Air passes from a removable dust bin down into a blower, and the joint between them leaks unless something fills it. That something is your part.

Datum: the blower's inlet axis, z = 0 on the blower's flat top. Round the inlet stands a collar, 24.4 mm outside and 1.6 high. The bin comes down from above and stops with a flat seat at z 2.7; the seat is 33.7 mm across and has a 22.3 mm hole. A 36 mm hole in the housing surrounds it all.

The owner lifts the bin out at every emptying. Only a light snap-on lid holds it down, so the joint must not push it up with more than about 2 N. It sees dry dust and less than 300 Pa of suction. 200,000 a year.

The gap is 2.7 mm, give or take what two mouldings add up to, and the push is limited to 2 N. That calls for soft polyurethane foam, cut from sheet with a steel-rule die and glued to the blower, so it stays there when the bin is lifted.

The ring is 4 mm thick when free. The seat squeezes it by 1.3 mm, about a third, which leaves travel for tolerances both ways.

The bore is 24.6 mm, so the collar centres the ring and keeps it out of the air stream. The outside is 33 mm, just inside the seat and clear of the 36 mm hole.

Its area is 380 mm². With foam of 3 kPa at 40% squeeze the push is about 1 N.

CAD program (build123d, mm):

```python
"""Inlet seal. Soft polyurethane foam of 3 kPa at 40%, drawn free; the bin's seat squeezes it by a third, with about 1 N"""

from math import radians, tan
from build123d import *

DRAFT = 1.0
INLET_D = 22.0
SEAL_D = 33.0
SEAL_BORE = INLET_D + 2.6
SEAL_T = 4.0


def lean(height, draft=DRAFT):
    """How far a drafted wall moves in over that height."""
    return height * tan(radians(draft))


class Peg(BasePartObject):
    """A round post or hole, d across at z0, that narrows by its draft toward z1."""

    def __init__(self, d, z0, z1, draft=0.0, mode=Mode.ADD):
        plane, height = Plane((0, 0, z0), x_dir=(1, 0, 0), z_dir=(0, 0, z1 - z0)), abs(z1 - z0)
        peg = Solid.make_cone(d / 2, d / 2 - lean(height, draft), height, plane) if draft else Solid.make_cylinder(d / 2, height, plane)
        super().__init__(peg, mode=mode)


with BuildPart() as seal:
    Peg(SEAL_D, 0, SEAL_T)
    Peg(SEAL_BORE, 0, SEAL_T, mode=Mode.SUBTRACT)

result = seal.part
```
